A silicone diaphragm smooths the pulses of a small roller pump. We need the part behind it, on the air side: it backs the diaphragm's rim, gives the middle room to swell, and stops it before it overstretches.

Everything is centred on one axis. Behind the part is a flat upright metal wall. In front lies the diaphragm, 31 mm across and 1.5 mm thick, free inside 24 mm. A damper body 47 mm across clamps its rim against the part. Three M3 screws on a 39 mm circle, one at the top, pass through everything into the wall.

Each pulse brings about 0.07 ml, and pressure can reach 50 kPa. The air behind the diaphragm must come and go freely. Should the diaphragm split, water or dilute bleach has to run down this side of the wall, since electronics are on the other. There are two in each instrument, 1,200 a year, and money for small moulds.

The cap is a disc 47 mm across and 3 mm thick with a shallow dish facing the diaphragm. The dish narrows from 24 to 12 mm and is 1.5 mm deep. It holds π x 1.5/3 x (12² + 12 x 6 + 6²) = 400 mm³, or 0.4 ml, about six pulses if all its air can leave. After 1.5 mm of travel the diaphragm's middle lies against it and can't stretch further.

At 50 kPa the diaphragm then presses with 0.05 x π x 12² = 23 N. The dish's floor is only 1.5 mm thick, but the metal wall backs it.

Air passes through a 1.5 mm hole in the centre to a groove in the back, 2 mm wide and 0.5 mm deep. The groove runs straight down between the two lower screws, so a leak comes out at the bottom, on the wet side.

The hole alone wouldn't let all the air leave. A clamped disc bows, and when its middle touches the floor it has swept only about π x 12² x 1.5/3 = 226 mm³, or three pulses. It then covers the hole, and on a plain floor it would shut in the other 170 mm³. So the dish's floor has a groove 1 mm wide and 0.5 mm deep, from the hole straight up to 7 mm from the centre. That is 1 mm past the floor's edge, where the last air gathers. The diaphragm, 1.5 mm thick, bridges the groove and leaves it open.

Polypropylene stands dilute bleach. The disc is injection-moulded: it pulls straight, with slight draft on its edge, and the mould is small.

The model, in CadQuery:

```python
"""Damper cap. Its back lies on z = 0, the diaphragm is toward +z, and +y is up on the wall."""

import cadquery as cq

DAMPER_D = 47
CAP_T = 3
CHAMBER_D = 24

cap = (
    cq.Workplane("XZ")
    .polyline([
        (0.75, 0),
        (DAMPER_D / 2 - 0.1, 0),
        (DAMPER_D / 2, CAP_T),
        (CHAMBER_D / 2, CAP_T),
        (CHAMBER_D / 4, CAP_T / 2),
        (0.75, CAP_T / 2),
    ])
    .close()
    .revolve(360, (0, 0, 0), (0, 1, 0))
)

# the vent runs down the wet side of the wall
vent = cq.Workplane("XY").box(2, DAMPER_D + 1, 0.5, centered=(True, False, False)).translate((0, -DAMPER_D, 0))
cap = cap.cut(vent)

# a groove in the dish's floor lets the air out when the diaphragm covers the hole
groove = cq.Workplane("XY").box(1, CHAMBER_D / 4 + 1, 1, centered=(True, False, False)).translate((0, 0, CAP_T / 2 - 0.5))
cap = cap.cut(groove)

result = (
    cap.faces(">Z")
    .workplane(origin=(0, 0, 0))
    .polarArray(19.5, 90, 360, 3)
    .hole(3.4)
)
```
